The link that tilts an excavator's bucket is made of two parallel plates, with a pin at each end, 540 mm apart. This part ties the plates together and carries the crane hook's eye.

- The plates' inner faces are 122.6 mm apart.
- Measured from the lower pin, the hub there reaches to 60 mm, and the eye of the bucket cylinder at the other end comes down to 479 mm.
- The lifting eye is 25.4 mm thick with a foot 190 mm long. It stands in the middle of this part's underside, along the link.
- The heaviest lift is 5.6 t.

A flat plate across the gap does both jobs. Its width is given, 122.6 mm; I choose its length and thickness.

The eye's foot is 190 long, so I make the web 220, which leaves 15 mm at each end for the weld to run round. Set halfway between the pins it spans 160 to 380, well clear of the hub and the cylinder's eye.

The lift pulls 55 kN at mid-span. Treated as simply supported, which is the harsh case, the web bends with 55 × 122.6 / 4 = 1,690 N m. At 15.88 mm thick its modulus is 220 × 15.88² / 6 = 9,250 mm³, so the stress is 182 MPa, about half of S355's yield. The next plate down, 12.7 mm, would see 285 MPa, too close for a lifting point.

It is a laser-cut rectangle, welded along both long seams.

The model, in CadQuery:

```python
"""Link web, drawn on edge about its own middle, which lies 270 mm from the lower pin: x runs along the link, z across the gap between the plates, y through the thickness."""

import cadquery as cq

T16 = 15.88
T25 = 25.4
LINK_Y = 74

web = cq.Workplane("XY").box(220, T16, 2 * LINK_Y - T25)

result = web
```
